A wheeled stand for a bird cage has a lift-off wire shelf. Two of these rails, front and back, carry it. Measure from the middle of the rail's length and from its top face.

- The rail fits between two legs whose inner faces are 626 mm apart.
- At each end, a 12 x 12 mm upright is welded on top, flush with the rail's end.
- The shelf's wires lie across the top face.
- Two 3 mm shelf pegs drop in from above, at mid-depth, 290 mm either side of the middle. They reach 9.1 mm below the top face.
- Load: half of a 50 N shelf load, so 25 N, at worst in the middle.
- Indoors, wiped damp; everything gets an 80 µm coat.
- 40,000 a year.

The pegs set the depth. They reach 9.1 mm down, so a 12 mm square tube with a 1 mm wall, 11 mm to its floor, takes them with almost 2 mm to spare. It also matches the uprights, which gives flush welds.

Strength is no issue: 25 N in the middle of 602 mm between the uprights gives 25 x 602 / 4 / 140 mm³ = 27 MPa, so S235 mild steel will do.

The tube is sawn square to 626 mm and drilled. The two peg holes are 5 mm wide, which leaves about 1.7 mm of play once hole and peg are coated, enough for a shelf that is dropped in by hand. They go through the top wall only, so the underside stays closed.

The part in FreeCAD (millimetres):

```python
"""Shelf rail, top face up. The origin is in the middle of the tube, 6 mm below the top face."""

import FreeCAD as App
import Part
from FreeCAD import Vector

STAND_TUBE = 12
TUBE_WALL, TUBE_R = 1, 1.5
STAND_W = 650
STAND_RAIL_L = STAND_W - 2 * STAND_TUBE
SHELF_PEGS = (-290, 290)
PEG_HOLE = 5

length = STAND_RAIL_L
size = STAND_TUBE
bore = size - 2 * TUBE_WALL


def rounded_bar(width, radius):
    bar = Part.makeBox(length, width, width, Vector(-length / 2, -width / 2, -width / 2))
    long_edges = [e for e in bar.Edges if e.BoundBox.XLength > length / 2]
    return bar.makeFillet(radius, long_edges)


inside = rounded_bar(bore, TUBE_R - TUBE_WALL)
holes = [Part.makeCylinder(PEG_HOLE / 2, size / 2, Vector(x, 0, 0)) for x in SHELF_PEGS]

result = rounded_bar(size, TUBE_R).cut(inside)
for hole in holes:
    result = result.cut(hole)

Part.show(result)
```
